We need a long screw that clamps a switch's stack of moulded housings and steel plates, from the front bracket to a tapped foot at the back.

- Head seat: flat steel with a 4.5 mm hole. This is the datum.
- The foot's front face is 104.5 mm behind the seat. Its M4 thread is 4 mm deep, with free space behind it to 134 mm from the seat.
- All holes between are 4.35 mm or larger.
- Room for the head: a wall 5.4 mm from the screw's axis. It is tightened from the front.
- Load: two screws, 65 mm apart, stop the bracket from sliding. 100 N on the locked handle puts 520 N on the bracket, 16 mm below their midpoint, so the worse screw holds 520 x 16 / 65 + 260 = 388 N sideways, by friction of about 0.15.
- It is part of the earth path, so the joint must conduct.
- Dry cabinet.
- 40,000 a year.

The length follows from the stack: 104.5 mm to the foot, 4 mm of thread in it and 1.5 mm out of the back make 110 mm. M4 screws of that length aren't a stock item, so this one is made.

Friction has to hold 388 N, which needs 388 / 0.15 = 2.6 kN of clamp. On the thread's 8.8 mm² that is 295 MPa, under half the 640 MPa that 23MnB4 bears when hardened to class 8.8.

Cold heading suits 40,000 a year. The wire is 3.55 mm, the size from which an M4 thread can be rolled, and the shank simply keeps it. That also leaves at least 0.8 mm of play in the holes, which helps when several parts have to line up. The thread is 14 mm long and begins 8.5 mm before the foot, so the plain shank can't run into the tapped hole if the stack comes out short.

The head is 6.8 mm across and 2.6 mm high. It clears the wall by 2 mm, and a cross recess takes the driver from the front. Zinc plating protects the screw and still conducts.

The part in FreeCAD (millimetres):

```python
"""Tie screw. M4, longer than stock screws; the plain shank keeps the wire's size."""

import math

import FreeCAD as App
import Part
from FreeCAD import Vector

TIE_LENGTH, TIE_THREAD, TIE_SHANK, TIE_HEAD, TIE_HEAD_H, TIE_RECESS = 110, 14, 3.55, 6.8, 2.6, 1.6
NECK_R, HEAD_R = 0.2, 1.4


def arc(x, z, r, start, end):
    """An arc in the XZ plane about (x, z), between two angles in degrees."""
    points = [Vector(x + r * math.cos(math.radians(a)), 0, z + r * math.sin(math.radians(a)))
              for a in (start, (start + end) / 2, end)]
    return Part.Arc(*points).toShape()


def cross(long=1.9, wide=0.45):
    """The corners of a cross recess; its flanks are straight"""
    half = [(long, wide), (wide, wide), (wide, long), (-wide, long), (-wide, wide), (-long, wide)]
    return half + [(x, -y) for x, y in reversed(half)]


# Half section in the XZ plane, from the tip up to the head
neck = arc(TIE_SHANK / 2 + NECK_R, -NECK_R, NECK_R, 180, 90)
crown = arc(TIE_HEAD / 2 - HEAD_R, TIE_HEAD_H - HEAD_R, HEAD_R, 0, 90)
shank = Part.makePolygon([
    Vector(0, 0, -TIE_LENGTH),
    Vector(1.5, 0, -TIE_LENGTH),
    Vector(2, 0, 0.5 - TIE_LENGTH),
    Vector(2, 0, TIE_THREAD - TIE_LENGTH),
    Vector(TIE_SHANK / 2, 0, TIE_THREAD - TIE_LENGTH),
    Vector(TIE_SHANK / 2, 0, -NECK_R),
])
head = Part.makePolygon([
    Vector(TIE_SHANK / 2 + NECK_R, 0, 0),
    Vector(TIE_HEAD / 2, 0, 0),
    Vector(TIE_HEAD / 2, 0, TIE_HEAD_H - HEAD_R),
])
top = Part.makePolygon([
    Vector(TIE_HEAD / 2 - HEAD_R, 0, TIE_HEAD_H),
    Vector(0, 0, TIE_HEAD_H),
    Vector(0, 0, -TIE_LENGTH),
])
profile = Part.Wire(shank.Edges + [neck] + head.Edges + [crown] + top.Edges)
screw = Part.Face(profile).revolve(Vector(0, 0, 0), Vector(0, 0, 1), 360)

corners = [Vector(x, y, TIE_HEAD_H) for x, y in cross()]
recess = Part.Face(Part.makePolygon(corners + corners[:1])).extrude(Vector(0, 0, -TIE_RECESS))

result = screw.cut(recess)
Part.show(result)
```
